The user of a push mower changes its cutting height by pulling a thin steel lever sideways and swinging it. The bare strip would cut into the fingers, so its end needs a grip.

1. The lever is 20 mm wide and 1.4 mm thick, with its end corners rounded to 5 mm. Its last 80 mm are straight.
2. The hand pulls square to the strip's flat face with up to 40 N, and pushes on its edges to swing it.
3. It is used from either face, with wet hands or gloves.
4. It must not slide off or turn on the strip.
5. Sun, rain, grass juice and drops of petrol.
6. Two to a mower, 200,000 a year.

A soft, non-slip skin that can't come off points to TPE moulded straight over the lever's end, on a bonding primer. That needs no fastener and leaves no play, and the strip's flat section stops the grip from turning.

The grip is 76 mm long, room for most of a hand, and covers the last 73 mm of the lever with 3 mm beyond its tip. At 26 mm wide it puts 3 mm of rubber over each edge of the strip, where the bare metal would hurt. At 8 mm thick it has 3.3 mm over each face.

Both halves are the same, so it feels alike from either side. They part in the lever's middle plane and have 3° of draft. The corners are rounded to 7 mm in plan and the outer edges to 2 mm.

CAD program (CadQuery, mm):

```python
"""Lever grip."""

import cadquery as cq

LEVER_T = 1.4
LEVER_W = 20
REAR_TIP_L = 90
GRIP_L, GRIP_W, GRIP_T = 76, 26, 8

plan = cq.Sketch().rect(GRIP_W, GRIP_L).vertices().fillet(7)

grip_insert = (
    cq.Workplane("XY", origin=(0, -REAR_TIP_L + 6, 0))
    .box(LEVER_W, REAR_TIP_L - 6, LEVER_T, centered=(True, False, True))
    .edges("|Z and >Y")
    .fillet(5)
)

grip = (
    cq.Workplane("XY", origin=(0, 3 - GRIP_L / 2, 0))
    .placeSketch(plan)
    .extrude(GRIP_T / 2, taper=3)
    .faces(">Z")
    .edges()
    .fillet(2)
)
grip = grip.union(grip.mirror("XY", (0, 0, 0))).cut(grip_insert)

result = grip
```
